This part holds a delivery robot's lidar above its roof, leaning forward to see the pavement. Datum: x from the centreline, y rearward, z from the ground.

- Lidar: 80 mm across, 58 mm high, 450 g. The middle of its base is at (0, -308, 690), tilted 30° forward. Four M4 threads at ±22 and ±14 mm; the plug leaves the middle of its base.
- It needs at least 200° of free view to the front.
- Base: a flat gutter at z = 647.8, with M4 threads below it at (±37, -281) and (0, -257). The cable rises at (0, -284) through a grommet 30 mm across and 3 mm high.
- The roof skin leaves a round opening, 97.5 mm wide, about y = -297.
- Sponge rings, 4 mm thick, are available for sealing; the plug must stay dry.
- Rain, sun, 3 g shocks.
- Quantity: 50 a year.

A tilted deck, a hood and a hollow foot in one piece suit powder printing; at 50 a year, a mould with that undercut wouldn't pay. PA12 is dyed dark.

The body is a round column, 96 mm across, which fills the roof's opening with 0.75 mm all round. A 6 mm deck carries the lidar at 30° and has a 22 mm hole for the plug. Below it the column is hollow, for cable and grommet.

Behind the lidar the column rises as a hood to z = 740. It is cut away from 14 mm behind the lidar's axis forward, which leaves about 213° of view, between the hood's outer edges. A 1.5 mm gap round the lidar lets rain run off the front.

Steps 2.7 mm deep squeeze the 4 mm sponge rings under lidar and foot, while solid faces set the height. The three fixing screws sit in 10 mm wells, reached from above. Each well drains outward through a 3 mm hole. The screw holes come out inside the foot's sponge ring, so each screw needs a bonded M4 sealing washer under its head.

CAD program (CadQuery, mm):

```python
"""Lidar seat."""

import cadquery as cq

RIM_Z = 645
RIM_T = 2.8
LIDAR_D = 80
LIDAR_TILT = 30
LIDAR_Y = -308
LIDAR_Z = 690
SEAT_D, SEAT_Y = 96, -297
LIDAR_SCREWS = [(x, y) for x in (-22, 22) for y in (-14, 14)]
SEAT_SCREWS = [(-37, SEAT_Y + 16), (37, SEAT_Y + 16), (0, SEAT_Y + 40)]
SEAT_FOOT = 6
SEAT_DECK, LIDAR_GASKET, SEAT_GASKET = 6, (74, 62), (SEAT_D, SEAT_D - 8)  # the rings, outside and inside, enclose all screws and the plug
GASKET_GAP = 2.7
CLEAR = {3: 3.4, 4: 4.5, 5: 5.5, 6: 6.6}
RIM_TOP = RIM_Z + RIM_T

LIDAR_PLACE = cq.Plane(cq.Location((0, LIDAR_Y, LIDAR_Z), (LIDAR_TILT, 0, 0)))


def rods(places, d, z0, z1, plane="XY"):
    """Round bars of diameter d from z0 to z1 above a plane."""
    return cq.Workplane(plane).workplane(offset=z0).pushPoints(places).circle(d / 2).extrude(z1 - z0)


def make_lidar_seat():
    above_deck = cq.Workplane(LIDAR_PLACE).workplane(offset=-SEAT_DECK).rect(300, 300).extrude(150)
    room = (
        rods([(0, SEAT_Y)], SEAT_GASKET[1] - 6, RIM_TOP, 698)
        .cut(above_deck)
        .cut(rods(SEAT_SCREWS, 15, RIM_TOP, 740))
    )
    seat = (
        cq.Workplane("XZ", origin=(0, SEAT_Y, 0))
        .moveTo(22, 740)
        .lineTo(0, 740)
        .lineTo(0, RIM_TOP)
        .lineTo(SEAT_D / 2, RIM_TOP)
        .lineTo(SEAT_D / 2, 708)
        .tangentArcPoint((22, 740), relative=False)
        .close()
        .revolve(360, (0, 0), (0, 1))
        .cut(room)
    )

    seat = seat.cut(rods([(0, 0)], LIDAR_D + 3, 0, 100, LIDAR_PLACE))  # rain runs round the lidar and off the front
    hood = cq.Workplane(LIDAR_PLACE).center(0, -46).rect(120, 120).extrude(100)
    seat = seat.cut(hood)  # the hood leaves the beam about 213 degrees
    seat = seat.cut(rods([(0, 0)], 22, -SEAT_DECK - 1, 1, LIDAR_PLACE))
    seat = seat.cut(rods(LIDAR_SCREWS, CLEAR[4], -SEAT_DECK, 0, LIDAR_PLACE))

    lidar_groove = (
        cq.Workplane(LIDAR_PLACE)
        .circle((LIDAR_GASKET[0] + 1) / 2)
        .circle((LIDAR_GASKET[1] - 1) / 2)
        .extrude(-GASKET_GAP)
    )
    seat_groove = (
        cq.Workplane("XY", origin=(0, SEAT_Y, RIM_TOP))
        .circle((SEAT_D + 1) / 2)
        .circle(SEAT_GASKET[1] / 2)
        .extrude(GASKET_GAP)
    )
    seat = seat.cut(lidar_groove).cut(seat_groove)

    # wells that drain into the gutter
    seat = seat.cut(rods(SEAT_SCREWS, CLEAR[4], RIM_TOP, 740))
    seat = seat.cut(rods(SEAT_SCREWS, 10, RIM_TOP + SEAT_FOOT, 740))
    for x, y in SEAT_SCREWS:
        inward = cq.Plane(origin=(x, y, RIM_TOP + SEAT_FOOT + 1.6), xDir=(0, 0, 1), normal=(-x, SEAT_Y - y, 0))
        seat = seat.cut(cq.Workplane(inward).circle(3 / 2).extrude(-12))
    return seat


result = make_lidar_seat()
```
